Floor of a six-sided electrical cabinet inside a simulator's base. Datum: its centre; x right, y forward; mm.

- Six welded walls stand on it, outer faces 433 from the centre, one facing -y.
- It rests on three base tubes with M6 threads at (±312, 376), repeated every 120°. These may lie 1 mm off. The screws must be reachable with the cabinet closed.
- Cases with M4 screws:
  - drives (±150 and ±250, ±133)
  - computer (±118, 155 and 285)
  - controller (±88, -125 and -195)
  - supply (±115.5, 22.5 and 107.5)
  - filter (-165, 157 and 273)
  - resistors (±300, ±78)
  - rail (±105, -290)
- Circuit board on M3 standoffs: (±50, -23 and -77).
- Cables rise through 25 mm grommets at (±185, -305), repeated every 120°.
- Contents about 13 kg, shaken with the base. No loose nuts underneath.
- 60 a year.

With no nuts allowed underneath, the plate itself has to hold the threads. I take 4 mm S235, which gives an M4 screw one diameter of thread. Laser cutting makes the outline and the large holes; the 28 M4 and four M3 threads are drilled and tapped.

The hexagon measures 437 mm from centre to side, so a 4 mm ledge is left outside the walls for their welds. Six round-ended ears, 26 mm wide, reach out past the sides, near the corners, to the base's threads. Their screws therefore lie outside the walls and can be turned with the cabinet shut.

The ear holes are 8 mm for M6, which takes up the 1 mm of scatter in the base. Six 25 mm holes hold the grommets.

CAD program (build123d, mm):

```python
"""Cabinet tray."""

import math
from build123d import *

def cos(angle):
    return math.cos(math.radians(angle))


def grid(x, y, x0=0, y0=0):
    """Four places at plus and minus x and y about (x0, y0)."""
    return [(x0 + x, y0 + y), (x0 - x, y0 + y), (x0 - x, y0 - y), (x0 + x, y0 - y)]


THIRDS = (0, 120, 240)
BRACE_R = 376
TRAY_SCREW_X, TRAY_SCREW_HOLE, TRAY_EAR = 312, 8, 26  # outside the walls; the holes are wide, for the welded base's scatter
TRAY_T, TRAY_R = 4, 437
GROMMET_AT = (185, -305)
GROMMET_HOLE = 25
DRIVE, DRIVES = (250, 130, 120), [Pos(200, 0) * Rot(Z=90), Pos(-200, 0) * Rot(Z=-90)]
COMPUTER, COMPUTER_AT = (220, 160, 70), Pos(0, 220)
CONTROLLER, CONTROLLER_AT = (160, 100, 40), Pos(0, -160)
FILTER, FILTER_AT = (100, 50, 40), Pos(-165, 215) * Rot(Z=-90)
RESISTOR, RESISTORS = (140, 40, 20), [Pos(x, 0) * Rot(Z=90) for x in (300, -300)]
SUPPLY, SUPPLY_AT = (215, 115, 30), Pos(0, 65)
BOARD_AT = Pos(0, -50)
BOARD_SCREWS = grid(50, 27)
DIN_AT = Pos(0, -290)
DIN_SCREWS = [(-105, 0), (105, 0)]
LUG = 16


def seen_from(origin, places, points):
    """Points of each of these places, as x and y of the origin."""
    return [tuple((origin.inverse() * place * Pos(*p)).position)[:2] for place in places for p in points]


def lugs(size):
    """The screws in the lugs at both ends of a bought case."""
    x = (size[0] + LUG) / 2
    return grid(x, size[1] / 2 - 15) if size[1] > 60 else [(x, 0), (-x, 0)]


CASES = [(DRIVE, DRIVES), (COMPUTER, [COMPUTER_AT]), (CONTROLLER, [CONTROLLER_AT]), (SUPPLY, [SUPPLY_AT]), (FILTER, [FILTER_AT]), (RESISTOR, RESISTORS)]
TRAY_TAPPED = [p for size, places in CASES for p in seen_from(Pos(), places, lugs(size))] + seen_from(Pos(), [DIN_AT], DIN_SCREWS)
TRAY_STANDOFFS = seen_from(Pos(), [BOARD_AT], BOARD_SCREWS)
TRAY_SCREWS = seen_from(Pos(), [Rot(Z=60 + turn) for turn in THIRDS], [(-TRAY_SCREW_X, -BRACE_R), (TRAY_SCREW_X, -BRACE_R)])
TRAY_GROMMETS = seen_from(Pos(), [Rot(Z=turn) for turn in THIRDS], [GROMMET_AT, (-GROMMET_AT[0], GROMMET_AT[1])])


def holes(points, d, z0, z1, plane=Plane.XY):
    with Locations(*[plane.location * Pos(x, y, (z0 + z1) / 2) for x, y in points]):
        Cylinder(d / 2, abs(z1 - z0), mode=Mode.SUBTRACT)


with BuildPart() as tray:
    with BuildSketch() as outline:
        RegularPolygon(TRAY_R, 6, major_radius=False)
        with PolarLocations(BRACE_R, 3, start_angle=90):  # six ears lie on the base's braces
            SlotCenterToCenter(2 * TRAY_SCREW_X, TRAY_EAR, rotation=90)
        fillet(outline.vertices().filter_by(lambda v: abs(Vector(v).length - TRAY_R / cos(30)) < 0.01), 4)
    extrude(amount=TRAY_T)
    for points, d in ((TRAY_TAPPED, 4), (TRAY_STANDOFFS, 3), (TRAY_SCREWS, TRAY_SCREW_HOLE), (TRAY_GROMMETS, GROMMET_HOLE)):
        holes(points, d, 0, TRAY_T)

result = tray.part
```
